- Carries the clamping screw of a small lock on top of an aluminium handle.
- Datum: top of the handle at the screw's axis, z = 0 upward, x along the handle.
- Handle: crowned across with 20 mm radius, wall 2 mm. M1.6 tapped holes at x = ±8. Screw tips must stay above z = −2, because a sleeve slides below.
- Clamping screw: M4 × 0.5 on the z axis. Its 5.5 mm foot comes up from below.
- Knob on that screw: 10.2 mm diameter, underside at z = 1.7, with a hollow of 6.6 mm diameter and 2.8 mm depth. It goes down 0.15 mm and up 0.76 mm. Finger and thumb must reach it from both sides.
- Load: 350 N upward from the screw, 0.15 N m.
- Oil and chips; 1,500 a year.

The thread carries 350 N in a very small block, so I mill it from toughened 42CrMo4 flat bar and blacken it. The underside is a saddle of 20 mm radius that sits on the crown.

The knob leaves little height for thread. I raise a 6 mm boss to z = 4 inside the knob's hollow, which gives the M4 × 0.5 thread eight turns. Round it is an 11 mm pocket with its floor at 1.2 mm; the tightened knob still clears it by 0.35 mm. The block is only 7.5 mm wide, so the pocket is open at both sides and the knob stands out 1.35 mm for finger and thumb.

The ends slope at 45 degrees and hold flat-bottomed counterbores at x = ±8. With 1.4 mm left under the heads, M1.6 × 3 screws reach 1.6 mm into the handle. Their length may vary by 0.2 mm either way, so the longest reaches 1.8 mm and stays 0.2 mm short of the sleeve's bore. The foot is too wide for the thread, so the clamping screw can't be lost.

CAD program (CadQuery, mm):

```python
"""Lock seat."""

import cadquery as cq

crown_r = 20
seat_d, seat_w, seat_toe, seat_h = 22.2, 7.5, 0.3, 5.6
seat_top_d = seat_d - 2 * (seat_h - seat_toe)  # the ends slope at 45 degrees
pocket_d, seat_floor = 11, 1.2
boss_d, boss_h = 6, 4  # carries the lock's thread up inside the knob
seat_screw_x, seat_bore_d, seat_hole_d = 8, 3.9, 1.8
seat_screw_z = 1.4  # the tip of the longest screw stays clear of the sleeve
lock_d = 4


def half_section(*points):
    """The outline of a turned piece, from pairs of place on the axis and diameter."""
    return cq.Workplane("XZ").polyline([(d / 2, along) for along, d in points]).close()


crown = (
    cq.Workplane("YZ", origin=(0, 0, -crown_r))
    .circle(crown_r)
    .extrude(seat_d, both=True)
)

seat = (
    half_section(
        (-1, lock_d), (-1, seat_d), (seat_toe, seat_d), (seat_h, seat_top_d), (seat_h, pocket_d),
        (seat_floor, pocket_d), (seat_floor, boss_d), (boss_h, boss_d), (boss_h, lock_d))
    .revolve(360, (0, 0, 0), (0, 1, 0))
    .intersect(cq.Workplane("XY").box(2 * seat_d, seat_w, 4 * seat_h))
    .cut(crown)
    .copyWorkplane(cq.Workplane("XY", origin=(0, 0, seat_h)))
    .pushPoints([(-seat_screw_x, 0), (seat_screw_x, 0)])
    .cboreHole(seat_hole_d, seat_bore_d, seat_h - seat_screw_z)
)

result = seat
```
